Two opposed taper roller bearings, 30 × 55 × 17, carry the wrist of a palletizing robot on a 30 mm shaft. A locknut clamps both inner rings in one stack, and this part keeps them apart. The facing ends of the inner rings lie 28 mm either side of the middle; each end face runs from 30 to 36 mm diameter, with the roller cage just outside it. The arm's bore around the part is at least 43 mm.

The bearings need 0.03 mm of preload, the same on every robot, however hard the fitter pulls the nut. It lives in grease behind seals. We need 1,500 a year.

Preload that doesn't depend on the fitter has to come from a length. The nut is pulled tight against a solid stack, and the spacer's length decides how close the inner rings come. The length alone doesn't quite meet the need, though: the tube has 302 mm² of section, so each 10 kN of clamping shortens it by about 0.009 mm and adds nearly a third to the preload. Every nut must therefore be pulled to one set torque, and the ground length must allow for the shortening at that torque.

It is a plain tube of 42CrMo4, turned and then ground to length. That is 56 mm nominal, but the width tolerances of two normal-class bearings can open the gap between the inner rings by up to 0.64 mm, far more than the preload. So the tube is turned to 57 mm, the gap is measured with both bearings seated in their own arm, and the tube is ground to that gap, less 0.03 mm, plus its shortening under the nut. Grinding both ends also keeps them parallel, so the rings aren't tilted.

The outside is 36 mm, the full width of the rings' end faces; anything larger would reach toward the cages. The bore is 30.2 mm, so the tube slips over the shaft and takes no part in centring. Edges have 0.8 mm chamfers.

CAD program (build123d, mm):

```python
"""Wrist spacer."""

from collections import namedtuple
from build123d import *

LEAD_IN = 0.8
TIP_HUB = 55
WRIST_SEAT = 90
Bearing = namedtuple("Bearing", "name bore outer wide cup abutment grams")  # abutment: the bore of the shoulder behind the outer ring, which clears the cage
ROD_BEARING = Bearing("32006", 30, 55, 17, 13, 48.5, 170)
LockNut = namedtuple("LockNut", "name d pitch outer wide grams")
KM6 = LockNut("KM6", 30, 1.5, 45, 7, 43)
SEAL_SEAT, CONE_SUNK = 40, 10  # seals run on 40; a cone's back lies 10 under the eye's face
WRIST_PRESS, SLEEVE_PLAY = 0.07, 0.02  # u6 stays tight in warm aluminium; a sleeve that is pressed into its ear closes on the shaft by more than its play
PIVOT_SPACER = (30.2, 36)  # between two cones: bore, across
Step = namedtuple("Step", "d end pitch ground", defaults=(0, False))  # one diameter of a shaft


def outline(corners):
    """A face through corners (x, y) or (x, y, radius)."""
    clockwise = sum(a[0] * b[1] - a[1] * b[0] for a, b in zip(corners, [*corners[1:], corners[0]])) < 0
    with BuildSketch() as sketch:
        Polygon(*[c[:2] for c in (corners[::-1] if clockwise else corners)], align=None)
        for x, y, r in [c for c in corners if c[2:] and c[2]]:
            fillet(sketch.vertices().sort_by_distance((x, y, 0))[0], r)
    return sketch.face()


def turned(profile):
    """A solid of revolution about z through (r, z) or (r, z, radius)."""
    return Solid.revolve(Plane.XZ * outline(profile), 360, Axis.Z)


def shaft_profile(start, steps, stock=0):
    """(r, z) along a stepped shaft; every free edge has its lead-in. `stock` is left on the seats until they are ground."""
    points = []
    for before, step, after in zip([Step(0, start), *steps], steps, [*steps[1:], Step(0, 0)]):
        r, lead = step.d / 2 + stock * step.ground, max(LEAD_IN, 0.7 * step.pitch) + stock * step.ground
        points += [(r - lead, before.end), (r, before.end + lead)] if step.d - before.d > 4 else [(r, before.end)]
        points += [(r, step.end - lead), (r - lead, step.end)] if step.d - after.d > 4 else [(r, step.end)]
    return points


def shaft(start, steps):
    return turned([(0, start), *shaft_profile(start, steps), (0, steps[-1].end)])


def relief(nut):
    return nut.d - 1.5 * nut.pitch


def fork_parts(cone, seat, press):
    """Shaft, sleeve and spacer of a fork's pivot.

    The shaft is pressed into one ear and the sleeve into the other. The nut clamps sleeve, cones and spacer solid; the spacer is ground to give the bearings 0.03 of preload.
    """
    steps = [Step(KM6.d, -seat - 1, KM6.pitch), Step(relief(KM6), 2 - seat), Step(ROD_BEARING.bore - SLEEVE_PLAY, -cone, ground=True),
             Step(ROD_BEARING.bore, cone, ground=True), Step(SEAL_SEAT + press, seat, ground=True), Step(46, seat + 5)]
    between = cone - ROD_BEARING.wide
    return (-seat - 10, steps), (0, [Step(SEAL_SEAT + press, seat + 1 - cone, ground=True)]), (-between, [Step(PIVOT_SPACER[1], between)])


WRIST_SHAFT, WRIST_SLEEVE, WRIST_SPACER = fork_parts(TIP_HUB - CONE_SUNK, WRIST_SEAT, WRIST_PRESS)
steps = WRIST_SPACER
bore = PIVOT_SPACER[0]

with BuildPart() as part:
    add(shaft(*steps))
    Hole(bore / 2)
    chamfer(part.edges().filter_by(GeomType.CIRCLE).group_by(SortBy.RADIUS)[0], LEAD_IN)

result = part.part
```
